- Hinge pin between a floor scrubber's squeegee arm and the yoke that carries it.
- The yoke is anodised aluminium, 50 mm wide, with a 10.2 mm hole right through.
- The arm's two ears are stainless steel, 3.04 mm thick, one on each side with 0.5 mm of play. They have the same holes.
- The arm tilts 14° each time the squeegee is lifted.
- Worst load is 600 N, shared by both ears, when the squeegee snags at full wheel thrust.
- It sits near the floor in dirty water and detergent, and nobody will grease it.
- The workshop must be able to take it out with hand tools.
- 1,000 a year.

Rust and seizing threaten this pin more than load does. At 600 N the two ears press on it with 600 / (2 × 3.04 × 10) = 10 MPa, and shear is about 4 MPa. A stainless pin in stainless ears could gall when it runs dry. Phosphor bronze doesn't rust and runs well against them.

Bare in the yoke it is a poor match. Wet aluminium corrodes where it touches bronze, and a tilting pin in time wears through the anodising in the hole. The corrosion then grips the pin, which can seize. So the yoke's designer is asked to open the hole from 10.2 to 12 mm and line it over its full 50 mm with a pressed-in acetal sleeve, 10.2 mm inside once fitted. That still leaves 4 mm of aluminium under the hole, and the arm's ears keep the sleeve from creeping out. The pin fits the sleeve as it fits the ears.

It is turned from drawn bar and ground to 9.94 mm, which leaves about 0.26 mm of play in the holes, free enough to push out by hand.

The ears measure 57.1 mm over their outer faces. The grooves stand 57.9 mm apart, so standard E-clips hold the pin with 0.8 mm to spare. Each groove is 8 mm in diameter and 1.05 mm wide for a 1 mm clip, and lies outside the ears, so the loaded length keeps its full diameter. Another 2.45 mm of pin beyond each groove backs the clip. Chamfers of 0.6 mm help it in, and the whole pin is 64.9 mm long.

The part in CadQuery (millimetres):

```python
"""Arm pin."""

import cadquery as cq

SHEET = 3.04
PIN_D = 10
PIN_PLAY = 0.06
WELD_PLAY = 0.8  # end play between the clips and the arm's ears
CLIPS = {6: (5, 11, 0.7), 10: (8, 16, 1), 16: (12, 23, 1.3)}  # DIN 6799 by shaft: groove, outside, thickness
YOKE_HALF = 25
ARM_HALF = YOKE_HALF + 0.5 + SHEET
ARM_GRIP = 2 * ARM_HALF + WELD_PLAY


def turn(outline):
    """Revolves an outline of (radius, z) about Z."""
    return cq.Workplane("XZ").polyline(outline).close().revolve(360, (0, 0, 0), (0, 1, 0))


diameter = PIN_D
grip = ARM_GRIP

(groove, _, clip), r = CLIPS[diameter], (diameter - PIN_PLAY) / 2
start, end, tip = grip / 2, grip / 2 + clip + 0.05, grip / 2 + clip + 2.5
half = [(r, start), (groove / 2, start), (groove / 2, end), (r, end), (r, tip - 0.6), (r - 0.6, tip), (0, tip)]
pin = turn(half + [(x, -z) for x, z in half[::-1]])

result = pin
```
